This tube is the outer half of a spraying drone's arm, between the folding joint and the motor's box.

Both neighbours have 26.1 mm bores with pinch collars. Measured from the inboard seat, the outboard seat is at 379 mm. The joint grips the first 43 mm and the box the last 39. An M3 key screw comes down from above at 7 mm and another at 370 mm; their tips end 11.5 mm from the tube's axis. A 12 mm bundle of wires runs through and must not rub on anything sharp. The motor lifts with up to 120 N at 440 mm. Renters will knock the arm against gates and trailers, and depots should be able to replace it. Quantity: 1,200 a year.

The bores ask for a 26 mm tube 379 mm long; what remains to choose is wall and material. I take 6061-T6 with a 1.5 mm wall, sawn from stock tube, which a depot can also buy and cut.

The greatest moment is where the tube leaves the joint: 120 N × 397 mm = 47.6 N m. On a section modulus of 669 mm³ that is 71 MPa, about a quarter of the yield stress, which leaves reserve for knocks. The motor rises about 4 mm at full thrust.

The wall also suits the key screws. Their tips stop 11.5 mm from the axis, exactly at the inner surface, so each key has the full wall to bear on and nothing stands into the wires. The two 3.2 mm key holes go through the upper wall only. They line up, which sets the motor upright on the joint.

CAD program (FreeCAD, mm):

```python
"""Outer tube. z runs outward along the arm from the inboard seat; +y is up."""

import FreeCAD as App
import Part
from FreeCAD import Vector

HINGE_R = 457
MOTOR_R = 900
TUBE_D, TUBE_WALL = 26, 1.5
KEY_HOLE = 3.2
FOLD_SEAT = 3
FOLD_KEY = 10
MOUNT_SEAT = -61
MOUNT_KEY = -70
OUTER_TUBE = (HINGE_R + FOLD_SEAT, MOTOR_R + MOUNT_SEAT)
OUTER_KEYS = (FOLD_KEY - FOLD_SEAT, MOTOR_R + MOUNT_KEY - OUTER_TUBE[0])
Y = Vector(0, 1, 0)

d = TUBE_D
wall = TUBE_WALL
length = OUTER_TUBE[1] - OUTER_TUBE[0]
drilled = [Part.makeCylinder(KEY_HOLE / 2, d, Vector(0, 0, z), Y) for z in OUTER_KEYS]

stock = Part.makeCylinder(d / 2, length)
stock = stock.cut(Part.makeCylinder(d / 2 - wall, length))
for hole in drilled:
    stock = stock.cut(hole)

result = stock
Part.show(result)
```
